- One sheet of a 38 mm high stator stack in a small servo motor. Its outer edge is also the motor's outer wall.
- Datum: motor axis, with x and y square to the flats.
- End brackets: about 40 mm square, flush with the stack within 0.15 mm.
- Four M4 mounting screws at (±16.26, ±16.26); their 7 mm heads pass along the stack.
- Four M2 tie screws at (±10, ±17.1). Four 2 mm spring pins at (±17.9, ±8) centre the stack and earth it.
- Rotor: 20 mm diameter, ten poles, needing 0.4 mm of air all round.
- Winding: twelve coils, one to a tooth, each 27 turns of 0.45 mm wire, laid by a needle that needs 1 mm clear. Slots get a 0.2 mm liner.
- The stack gives 0.98 N m at peak and sees up to 375 Hz.
- 912,000 a year.

At 912,000 a year this is a job for a progressive die, in 0.5 mm M400-50A strip precoated with bonding varnish. Thinner sheet would lose less at 375 Hz, but needs more strokes for the same stack.

The bore is 20.8 mm, for the air gap. Twelve parallel-sided teeth, 2.4 mm wide, leave slots of about 25 mm² behind the tips. Two coils put 54 × 0.159 = 8.6 mm² of copper in each, a third of it, so liner and needle have room. The mouths are 1.5 mm wide.

The corners are cut back by concave reliefs of 3.75 mm radius, centred on the mounting screws, so a 7 mm head passes. Between relief and slot floor the yoke is still 2.8 mm, more than a tooth's width. All eight holes lie in the yoke, so none cuts a tooth. The outside edges are rounded by 1.1 mm.

CAD program (build123d, mm):

```python
"""Stator lamination."""

import math
from build123d import *

BODY = 40
STACK_FLAT = 25
RELIEF_R, EDGE_R, CREASE_R = 3.75, 1.1, 0.8
BARREL_D = 40.2
M2_CLEAR = 2.2
TIE_X = 10
TIE_Y = 17.1
DOWEL_X = 17.9
DOWEL_Y = 8
DOWEL_D = 2
CORNERS = [(1, 1), (-1, 1), (-1, -1), (1, -1)]
TIE_SPOTS = [(a * TIE_X, b * TIE_Y) for a, b in CORNERS]
DOWEL_SPOTS = [(a * DOWEL_X, b * DOWEL_Y) for a, b in CORNERS]
SHEET_T = 0.5
SLOTS, STATOR_BORE, TOOTH_W = 12, 20.8, 2.4
SLOT_PITCH = 360 / SLOTS
SLOT_MOUTH, SLOT_NECK, SLOT_SHOULDER, SLOT_FLOOR, SLOT_R = 1.5, 10.9, 11.3, 16.4, 0.6


def lean(height, angle):
    return height * math.tan(math.radians(angle))


def outline(points, plane=Plane.XZ):
    """A closed outline through (u, v) or (u, v, corner radius); on XZ it is the half section of a turned shape."""
    with BuildSketch() as sketch:
        with BuildLine():
            Polyline([p[:2] for p in points], close=True)
        make_face()
        for u, v, radius in (p for p in points if len(p) == 3):
            fillet(sketch.vertices().sort_by_distance((u, v, 0))[0], radius)
    return plane * sketch.sketch


def body_section(size, flat, barrel=False):
    """The square body with four corner reliefs, which let a key reach the mounting screws."""
    with BuildSketch() as section:
        Rectangle(size, size)
        with GridLocations(flat + size / 2, flat + size / 2, 2, 2):
            RectangleRounded(size / 2, size / 2, RELIEF_R, mode=Mode.SUBTRACT)
        if barrel:
            Circle(BARREL_D / 2)
            fillet([v for v in section.vertices() if abs(math.hypot(v.X, v.Y) - BARREL_D / 2) < 0.01], CREASE_R)
        fillet([v for v in section.vertices() if max(abs(v.X), abs(v.Y)) > size / 2 - 0.01], EDGE_R)
    return section.sketch


def slot_half_width(radius, inset=0):
    """Half the slot's width between two parallel-sided teeth, at that distance along the slot."""
    return lean(radius, SLOT_PITCH / 2) - (TOOTH_W / 2 + inset) / math.cos(math.radians(SLOT_PITCH / 2))


def slot_points():
    """One slot along +x, open to the bore."""
    side = [(STATOR_BORE / 2 - 1, SLOT_MOUTH / 2), (SLOT_NECK, SLOT_MOUTH / 2), (SLOT_SHOULDER, slot_half_width(SLOT_SHOULDER)),
            (SLOT_FLOOR, slot_half_width(SLOT_FLOOR), SLOT_R)]
    return [(u, -v, *r) for u, v, *r in side] + side[::-1]


with BuildPart() as lamination:
    with BuildSketch():
        add(body_section(BODY, STACK_FLAT))
        # Bore, slots and holes
        Circle(STATOR_BORE / 2, mode=Mode.SUBTRACT)
        with PolarLocations(0, SLOTS, SLOT_PITCH / 2):
            add(outline(slot_points(), Plane.XY), mode=Mode.SUBTRACT)
        with Locations(TIE_SPOTS):
            Circle(M2_CLEAR / 2, mode=Mode.SUBTRACT)
        with Locations(DOWEL_SPOTS):
            Circle(DOWEL_D / 2, mode=Mode.SUBTRACT)
    extrude(amount=SHEET_T)

result = lamination.part
```
